Wanted: the upper cover of a micro servo. It closes the gear room, guides the output and carries the servo in its panel. Sizes in mm from the middle of the servo's base, z up.
1. Seam with the case below: z 16, outline 22.8 × 12.3.
2. Output, x 5.4: acetal journal 4.9 across, shoulder below it at z 24.85, spline from z 26.7. Its lower bearing is at z 22.7. A horn pulls sideways with up to 16 N at z 28.35.
3. A 1 mm steel pin at x −0.6 ends at z 26.1 and needs holding there against 24 N sideways.
4. Wheels to clear: on the pin, 9.6 across to z 20.9, then a pinion 3.8 across to z 24.9; on the output, 9.9 across to z 18.6, then 9.6 across to z 24.75.
5. Panel: top face z 16, opening 23.5 × 12.7, 2 mm screws at x ±14.3.
6. Case screws, 1 mm, rise at (10.15, −4.85) and (−10.15, 4.85) to z 20.8.
7. Slots 1.07 wide, 1.4 deep, in the case at the other corners.
8. 300,000 a year, without mould slides.

The panel and the seam share z 16, so the ears start there and the mould parts at their underside. ABS suits it: it takes a formed thread and runs against acetal.

The horn's 16 N becomes 16 × 5.65 / 3.3 = 27 N at the tower. A bore of 4.96 mm with 1.4 mm of bearing length carries that at 4 MPa. A 7.6 mm collar at z 25 stops the shoulder after 0.15 mm, and ribs tie it to the tower's wall.

Only the output needs full width up high, so the tower has a large lobe there and a small one over the pin, whose 1.02 mm socket ends at z 26.25. It grips 0.8 mm of the pin, so 24 N makes 30 MPa, which ABS stands with little to spare. Inside, the side walls are eased to radii of 5.2 and 5.15 mm round the wheels.

The ears are 2.5 mm thick, with 2 mm holes slotted to the tips. The case screws pass clear holes first and form their thread in about the last 2.7 mm. Two 1.05 mm pegs enter the slots.

The part in CadQuery (millimetres):

```python
"""Top cover."""

import math
import cadquery as cq

LENGTH, WIDTH = 22.8, 12.3  # at the upper seam; draft brings the middle case to 23 x 12.5 at its foot
CORNER, EDGE = 0.7, 0.25  # upright corners, outer edges
WALL, DRAFT, INSIDE_R, FLOOR_R = 1.05, 0.5, 0.35, 0.3
DECK = 16
SHOULDER = 22.5
TOWER_TOP = 26.7
EAR_SPAN, EAR_THICK, EAR_CORNER = 33, 2.5, 0.4  # the body suits a micro servo's 23.5 x 12.7 panel opening
EAR_HOLE, EAR_PITCH, EAR_SLOT = 2, 28.6, 1.2  # for 2 mm mounting screws
TOWER_R, LOBE_R, NECK_R, TOWER_WALL = 5.95, 3.05, 0.3, 0.9
ROOF_STEP_X, ROOF_STEP = -4.4, 0.15  # the roof is this much thicker over the gears
DIMPLE_X, DIMPLE_D, DIMPLE_DEEP, PIP_D = -7.6, 2, 0.15, 0.9
ROOF_MARK_X, ROOF_MARK_Y, ROOF_MARK_D = -8, 2.6, 2.4  # ejector marks under the roof
EAR_MARK_X, EAR_MARK_Y, EAR_MARK_D, MARK_DEEP = 14, 3.7, 1.8, 0.1  # and under the ears
RIB_THICK = 0.6
POST_X, POST_Y, POST_R, POST_CORNER = 10.15, 4.85, 1.25, 0.6  # corner posts
SCREW_CORNERS = [(POST_X, -POST_Y), (-POST_X, POST_Y)]
PEG_CORNERS = [(POST_X, POST_Y), (-POST_X, -POST_Y)]
PEG_D, PEG_LONG, PEG_POST_R = 1.05, 1.2, 0.85  # pegs in the case's slots keep the cover from turning about the gear pin, which places it
SCREW_LONG = 20
SCREW_HOLE, PILOT_D, THREAD_GRIP = 1.1, 0.8, 2.8  # ISO 273 clearance hole, then the pilot
RELIEF_DEEP = 0.8
LEAD_IN, SMALL_LEAD_IN = 0.3, 0.1  # the small one where a wall has no room for more
MESH_4_CENTRES = 6
OUTPUT_X = 5.4
PIN_X = OUTPUT_X - MESH_4_CENTRES
PIN_D, PIN_LONG, PIN_Z, PIN_END_PLAY = 1, 12, 14.1, 0.15  # the gear pin, the floor that it stands on, the room over it
JOURNAL_PLAY = 0.06
SEAT_PLAY = 0.02
PIN_ROOM, OUTPUT_ROOM = 5.2, 5.15  # radii kept free round the wheels
BOSS_WALL = 1
COLLAR_D, COLLAR_Z = 7.6, 25  # the output's bearing in the tower
JOURNAL_D = 4.9


def level(z):
    return cq.Workplane("XY", origin=(0, 0, z))


def rounded_block(length, width, corner, start, end, taper=DRAFT):
    """A block with rounded upright corners from height start to height end, toward which it narrows by the taper."""
    plan = cq.Sketch().rect(length, width).vertices().fillet(corner)
    return level(start).placeSketch(plan).extrude(end - start, taper=taper)


def room(start, end):
    """The room inside the walls and corner posts, from a seam at height start to its floor at height end."""
    hollow = level(start).rect(LENGTH - 2 * WALL, WIDTH - 2 * WALL).extrude(end - start, taper=DRAFT)
    for corners, r in ((SCREW_CORNERS, POST_R), (PEG_CORNERS, PEG_POST_R)):
        post = rounded_block(4 * r, 4 * r, POST_CORNER, start, end, taper=-DRAFT)
        for x, y in corners:
            hollow = hollow.cut(post.translate((x + math.copysign(r, x), y + math.copysign(r, y), 0)))
    # upright edges where the posts meet the walls
    wall_x, wall_y = LENGTH / 2 - WALL - 0.15, WIDTH / 2 - WALL - 0.15
    hollow = (
        hollow.edges()
        .filter(lambda e: e.BoundingBox().zlen > 1 and (abs(e.Center().x) > wall_x or abs(e.Center().y) > wall_y))
        .fillet(INSIDE_R)
    )
    return hollow.faces(">Z").edges().fillet(FLOOR_R)


def lobes(z, wall=0):
    """The outline at height z of the tower's two lobes with their rounded necks, or of the room inside their wall."""
    large, small, span = cq.Vector(OUTPUT_X, 0, 0), cq.Vector(PIN_X, 0, 0), OUTPUT_X - PIN_X
    along = ((LOBE_R + NECK_R) ** 2 - (TOWER_R + NECK_R) ** 2 + span**2) / (2 * span)
    necks = [small + cq.Vector(along, side * math.sqrt((LOBE_R + NECK_R) ** 2 - along**2), 0) for side in (1, -1)]
    on_large = [large + (neck - large).normalized() * (TOWER_R - wall) for neck in necks]
    on_small = [small + (neck - small).normalized() * (LOBE_R - wall) for neck in necks]
    on_neck = [
        neck + ((large - neck).normalized() + (small - neck).normalized()).normalized() * (NECK_R + wall)
        for neck in necks
    ]
    return (
        level(z)
        .moveTo(on_large[1].x, on_large[1].y)
        .threePointArc((OUTPUT_X + TOWER_R - wall, 0), (on_large[0].x, on_large[0].y))
        .threePointArc((on_neck[0].x, on_neck[0].y), (on_small[0].x, on_small[0].y))
        .threePointArc((PIN_X - LOBE_R + wall, 0), (on_small[1].x, on_small[1].y))
        .threePointArc((on_neck[1].x, on_neck[1].y), (on_large[1].x, on_large[1].y))
        .close()
        .val()
    )


def drafted_lobes(start, end, wall=0):
    """The lobes as a body from height start to height end, toward which it narrows by the draft."""
    narrowing = (end - start) * math.tan(math.radians(DRAFT))
    return cq.Workplane(obj=cq.Solid.makeLoft([lobes(start, wall), lobes(end, wall + narrowing)], True))


def mouth(x, y, z, d, size=LEAD_IN):
    """The lead-in of a hole of diameter d that opens downward at height z."""
    return cq.Workplane(obj=cq.Solid.makeCone(d / 2 + size, d / 2, size, cq.Vector(x, y, z), cq.Vector(0, 0, 1)))


def make_top_cover():
    roof = SHOULDER - WALL
    cover = rounded_block(LENGTH, WIDTH, CORNER, DECK, SHOULDER).faces(">Z").edges().fillet(EDGE)

    # mounting ears
    ears = (
        rounded_block(EAR_SPAN, WIDTH, EAR_CORNER, DECK, DECK + EAR_THICK)
        .cut(level(DECK).rarray(EAR_PITCH, 1, 2, 1).circle(EAR_HOLE / 2).extrude(EAR_THICK))
        .cut(level(DECK).rarray(EAR_SPAN, 1, 2, 1).rect(EAR_SPAN - EAR_PITCH, EAR_SLOT).extrude(EAR_THICK))
    )
    cover = cover.union(ears)

    # two-lobed tower
    tower = drafted_lobes(roof, TOWER_TOP).faces(">Z").edges().fillet(EDGE)
    cover = cover.union(tower)

    # gear room, with the walls eased round the wheels and the roof thinned over the motor
    step = cq.Workplane("XY", origin=(ROOF_STEP_X, 0, roof - ROOF_STEP)).box(
        LENGTH, WIDTH, ROOF_STEP, centered=(False, True, False)
    )
    cover = cover.cut(room(DECK, roof).cut(step))
    cover = cover.cut(drafted_lobes(roof - ROOF_STEP, TOWER_TOP - WALL, TOWER_WALL))
    for x, r in ((PIN_X, PIN_ROOM), (OUTPUT_X, OUTPUT_ROOM)):
        cover = cover.cut(level(DECK).moveTo(x, 0).circle(r).extrude(roof - ROOF_STEP - DECK, taper=DRAFT))

    # bearing collar of the output with its two ribs, and socket of the gear pin
    collar_long = TOWER_TOP - WALL - COLLAR_Z
    collar = (
        level(COLLAR_Z)
        .moveTo(OUTPUT_X, 0)
        .circle(COLLAR_D / 2)
        .extrude(collar_long)
        .moveTo(OUTPUT_X, 0)
        .rect(RIB_THICK, 2 * TOWER_R - TOWER_WALL)
        .extrude(collar_long)
        .moveTo((PIN_X + OUTPUT_X) / 2, 0)
        .rect(OUTPUT_X - PIN_X, WALL)
        .extrude(collar_long)
        .moveTo(PIN_X, 0)
        .circle(PIN_D / 2 + BOSS_WALL)
        .extrude(collar_long)
    )
    bearing_d, socket_d = JOURNAL_D + JOURNAL_PLAY, PIN_D + SEAT_PLAY
    cover = (
        cover.union(collar)
        .cut(level(COLLAR_Z).moveTo(OUTPUT_X, 0).circle(bearing_d / 2).extrude(TOWER_TOP - COLLAR_Z))
        .cut(mouth(OUTPUT_X, 0, COLLAR_Z, bearing_d))
        .cut(level(COLLAR_Z).moveTo(PIN_X, 0).circle(socket_d / 2).extrude(PIN_Z + PIN_LONG + PIN_END_PLAY - COLLAR_Z))
        .cut(mouth(PIN_X, 0, COLLAR_Z, socket_d, 2 * SMALL_LEAD_IN))
    )

    # screw holes: clear first, then the pilot in which the screw forms its thread
    tip = RELIEF_DEEP + SCREW_LONG
    clear_end = tip - THREAD_GRIP - LEAD_IN
    for x, y in SCREW_CORNERS:
        cover = (
            cover.cut(level(DECK).moveTo(x, y).circle(SCREW_HOLE / 2).extrude(clear_end - DECK))
            .cut(mouth(x, y, clear_end, PILOT_D, (SCREW_HOLE - PILOT_D) / 2))
            .cut(level(DECK).moveTo(x, y).circle(PILOT_D / 2).extrude(tip + 0.6 - DECK))
        )
    peg = level(DECK).circle(PEG_D / 2).extrude(-PEG_LONG).faces("<Z").edges().chamfer(LEAD_IN)
    for x, y in PEG_CORNERS:
        cover = cover.union(peg.translate((x, y, 0)))

    # dimple with its pip
    cover = cover.cut(
        level(SHOULDER).moveTo(DIMPLE_X, 0).circle(DIMPLE_D / 2).circle(PIP_D / 2).extrude(-DIMPLE_DEEP)
    )

    # ejector marks
    roof_marks = [(ROOF_MARK_X, side * ROOF_MARK_Y) for side in (1, -1)]
    return cover.cut(level(roof).pushPoints(roof_marks).circle(ROOF_MARK_D / 2).extrude(MARK_DEEP)).cut(
        level(DECK).rarray(2 * EAR_MARK_X, 2 * EAR_MARK_Y, 2, 2).circle(EAR_MARK_D / 2).extrude(MARK_DEEP)
    )


result = make_top_cover()
```
